The curved front bumper of a robot vacuum cleaner knocks against furniture many times in each run. It needs a soft edge along its foot that touches first. Radii are from the bumper's own centre, heights from the floor.

- The seat is an upright face of 158.5 mm radius, from 25 to 31 mm high. Directly above it the bumper steps out to 160 mm.
- The bumper reaches 74.5° to each side of the nose. Its lower corners are rounded by 7 mm there, and the edge must stay clear of them.
- The robot weighs 2.15 kg and arrives at 0.27 m/s.
- Indoor use, on dry or slightly damp floors.
- One on each robot, 60,000 a year.

A knock brings ½ x 2.15 x 0.27² = 0.08 J, so a thin section of natural rubber is enough. It is 2.5 mm thick and stands 1 mm outside the bumper's face, so it meets a flat upright surface first. It is 6.5 mm high and covers the bumper's lower edge by 0.5 mm.

The strip ends at 71.5° on each side. Those 3° are 8.3 mm along the seat, which clears the 7 mm corners.

Ninety-nine V-shaped flutes, 0.7 mm deep and about 4 mm apart, leave a row of ribs on the face and 1.8 mm of rubber behind them. They run upright, along the mould's draw, so they make no undercut. The mould parts at half height, and the two outer edges are rounded by 1 mm. It is moulded to its curve, so it lies on the seat without tension while the glue sets.

The model, in FreeCAD:

```python
"""Bumper strip."""

import math
import FreeCAD as App
import Part
from FreeCAD import Vector

BUMPER_FOOT = 31
STRIP_LOW, STRIP_SEAT, STRIP_R, STRIP_ANGLE, STRIP_RIBS = 24.5, 158.5, 161, 71.5, 100

ORIGIN, UP = Vector(0, 0, 0), Vector(0, 0, 1)


def outline(*points):
    """A face through the points (radius, z). A third number is the radius of the rounded corner that leads to its point."""
    edges = []
    for a, b in zip(points, points[1:] + points[:1]):
        start, end = Vector(a[0], 0, a[1]), Vector(b[0], 0, b[1])
        if len(b) > 2:
            chord = end - start
            outward = Vector(chord.z, 0, -chord.x).normalize()
            sagitta = b[2] - math.sqrt(b[2] ** 2 - (chord.Length / 2) ** 2)
            edges.append(Part.Arc(start, (start + end) * 0.5 + outward * sagitta, end).toShape())
        else:
            edges.append(Part.LineSegment(start, end).toShape())
    return Part.Face(Part.Wire(edges))


profile = outline(
    (STRIP_SEAT, STRIP_LOW),
    (STRIP_R - 1, STRIP_LOW),
    (STRIP_R, STRIP_LOW + 1, 1),
    (STRIP_R, BUMPER_FOOT - 1),
    (STRIP_R - 1, BUMPER_FOOT, 1),
    (STRIP_SEAT, BUMPER_FOOT),
)
strip = profile.rotated(ORIGIN, UP, -STRIP_ANGLE).revolve(ORIGIN, UP, 2 * STRIP_ANGLE)

pitch = 2 * STRIP_ANGLE / STRIP_RIBS
diamond = Part.Face(Part.makePolygon([
    Vector(STRIP_R + 0.7, 0, STRIP_LOW),
    Vector(STRIP_R, 0.7, STRIP_LOW),
    Vector(STRIP_R - 0.7, 0, STRIP_LOW),
    Vector(STRIP_R, -0.7, STRIP_LOW),
    Vector(STRIP_R + 0.7, 0, STRIP_LOW),
]))
flute = diamond.extrude(Vector(0, 0, BUMPER_FOOT - STRIP_LOW))
flutes = [flute.rotated(ORIGIN, UP, i * pitch - STRIP_ANGLE) for i in range(1, STRIP_RIBS)]
strip = strip.cut(flutes)  # flutes between fine ribs

result = strip
Part.show(result)
```
